A rehabilitation robot stands on a welded steel base under a thin plastic cover. Between two wells in that cover is a strip where a therapist may step. Two cross members carry it.

- Span: 910 mm between the flat inner faces of two steel side members, to which the ends are welded.
- Top face level with the underside of the cover and with the tops of the side members, whose long edges are rounded to a radius of 5 mm.
- The two centrelines are 102 mm apart. Measured from the front one, screw tips 2.9 mm across stick 1 mm down through the cover at 35 and 20 mm ahead and 125 mm behind.
- Load: 120 kg (1,177 N), at worst at mid-span on one member.
- Indoors, painted with the frame.
- 80 a year.

The worst case is a simple beam: 1,177 N x 910 / 4 = 268 N m. A 30 x 40 mm hollow section of S235, 1.5 mm thick and set on edge, sees about 120 MPa, or 140 at the vent hole in mid-span, and sags about 2 mm. That is 60% of its yield, even if the second joist takes nothing.

The screw tips limit the width. The nearest is 20 mm from a centreline, and the joist's side is at 15, so it clears the tip by 3.5 mm.

Sawn tube needs only square ends, since the side members' faces are flat up to their top 5 mm. There the rounded edge falls away from the joist's top wall, by 1.4 mm at the wall's inside and 5 mm at its top. The weld fills this groove and is ground flush, as the cover lies on it. Faces and weld close the tube, so a 7 mm hole in the underside lets the hot air out.

The part in build123d (millimetres):

```python
"""Tread joist. Two of them carry whoever steps on the strip between the wells."""

import math
from build123d import *

X = Vector(1, 0, 0)
Y = Vector(0, 1, 0)
Z = Vector(0, 0, 1)
CUT = Mode.SUBTRACT


def oblong(us, vs, r=0):
    return [(us[0], vs[0], r), (us[1], vs[0], r), (us[1], vs[1], r), (us[0], vs[1], r)]


def span(size, middle=0):
    return middle - size / 2, middle + size / 2


SILL_X = 485
SILL_W = 60
SILL_IN = SILL_X - SILL_W / 2


def outline(corners, inset=0):
    """The face inside corners (u, v, radius), moved in by inset."""
    points = [Vector(c[0], c[1]) for c in corners]
    if sum(a.cross(b).Z for a, b in zip(points, points[1:] + points[:1])) < 0:
        corners, points = corners[::-1], points[::-1]
    turns = []
    for k, p in enumerate(points):
        a, b = (p - points[k - 1]).normalized(), (points[(k + 1) % len(points)] - p).normalized()
        turn = math.atan2(a.cross(b).Z, a.dot(b))
        inward, hand = Z.cross(a + b).normalized(), math.copysign(1, turn)
        p += inward * (inset / math.cos(turn / 2))
        r = corners[k][2] - hand * inset if any(corners[k][2:]) else 0
        reach = r * math.tan(abs(turn) / 2)
        turns.append((p - a * reach, p + inward * (hand * r * (1 / math.cos(turn / 2) - 1)), p + b * reach))
    edges = []
    for k, (start, middle, end) in enumerate(turns):
        if (start - turns[k - 1][2]).length > 1e-6:
            edges.append(Edge.make_line(turns[k - 1][2], start))
        if (end - start).length > 1e-6:
            edges.append(Edge.make_three_point_arc(start, middle, end))
    return Face(Wire(edges))


def slab(axis, between, corners, mode=Mode.ADD, inset=0):
    """Extrudes an outline along X (y, z), Y (x, z) or Z (x, y) between two coordinates."""
    plane = Plane.YZ if axis == X else Plane.XZ if axis == Y else Plane.XY
    extrude(Pos(axis * min(between)) * (plane * outline(corners, inset)), amount=abs(between[1] - between[0]), dir=axis, mode=mode)


def bosses(points, way, d, length, mode=Mode.ADD):
    add([Solid.make_cylinder(d / 2, length, Plane(p, z_dir=way)) for p in points], mode=mode)


def holes(points, way, d, depth):
    bosses(points, way, d, depth, CUT)


def box_tube(axis, between, us, vs, wall):
    """A length of EN 10219 hollow section."""
    slab(axis, between, oblong(us, vs, 2 * wall))
    slab(axis, between, oblong(us, vs, 2 * wall), CUT, wall)


with BuildPart() as joist:
    box_tube(X, span(2 * SILL_IN), span(30), (-40, 0), 1.5)
    holes([Z * -40], Z, 7, 4)  # vent for welding

result = joist.part
```
